A locksmith must be able to take the key cylinder out of a door knob, yet a 200 N pull from the front must not. Two of these parts share that job, one on each side of the cylinder. Measured back from the front end of the knob's sleeve, the cylinder has a flat 8.2 mm from the axis with 2 mm studs at 3 and 7 mm. From 10 mm the flat has a relief, 3 mm wide, that deepens to 0.8 mm at 23 mm, where the cylinder's full section ends. The sleeve's bore is 19 mm. It has two windows for each part, from 27.3 to 31.5 mm, centred 28 degrees either side of the part's middle and 18 degrees wide. The cylinder is pushed in from the front, and a fork from behind presses the parts inward to free it. Damp air. 600,000 a year.

It has to spring in, hold and be released many times in damp air, so I stamp it from 0.5 mm 301 spring strip, flat, with no bends to vary.

The front is 5 mm wide, with two holes for the studs. A stem 2.8 mm wide then runs back in the relief to an arrow-shaped barb, 10.6 mm across its rounded shoulders. Lying flat, the barb's outer corners reach 10.2 mm from the axis, 0.7 mm past the sleeve's bore and into the windows. The shoulders sit 0.2 mm from the windows' front edges. The barb tapers to its tip, so it enters the sleeve by itself.

To release, the barb moves in by 0.81 mm. Over the 17.5 mm stem that gives 3 x 190,000 x 0.5 x 0.81/(2 x 17.5²) = 377 MPa, which hard 301 takes elastically. A 100 N share of the pull puts 100/1.4 = 71 MPa in the stem.

The part in CadQuery (millimetres):

```python
"""Cylinder clip. Its barbs spring into the sleeve's windows. With the lock off the door, a fork pushed up the sleeve bends both clips in.
Z runs forward along the knob's axis; the sleeve's front end is at z = 55"""

import cadquery as cq

PLAY = 0.1
FRONT = 55
BODY_FLAT = 8.2
LEAF_T = 0.5
LEAF_HALF = 2.5
LEAF_STEM = 1.4
LEAF_ROOT = 45
BARB_HALF = 5.5
BARB_Z = (21.5, 27.5)
STUD_D = 2
STUD_Z = (48, 52)


def mirrored(corners):
    """Corners above the X axis, followed by their images below it."""
    return corners + [(x, -y, radius) for x, y, radius in corners[::-1]]


tip, barb = BARB_Z
corners = mirrored([(FRONT - 0.5, LEAF_HALF, 1), (LEAF_ROOT + 1, LEAF_HALF, 1), (LEAF_ROOT, LEAF_STEM, 1), (barb, LEAF_STEM, 0.5),
                    (barb, BARB_HALF, 0.3), (tip, LEAF_HALF - 0.3, 1)])

clip = (
    cq.Workplane(cq.Plane(origin=(BODY_FLAT, 0, 0), xDir=(0, 0, 1), normal=(1, 0, 0)))
    .polyline([(z, y) for z, y, _ in corners])
    .close()
    .pushPoints([(z, 0) for z in STUD_Z])
    .circle((STUD_D + PLAY) / 2)
    .extrude(LEAF_T)
)
for z, y, radius in corners:
    corner = cq.selectors.NearestToPointSelector((BODY_FLAT + LEAF_T / 2, y, z))
    clip = clip.edges("|X").edges(corner).fillet(radius)

result = clip
```
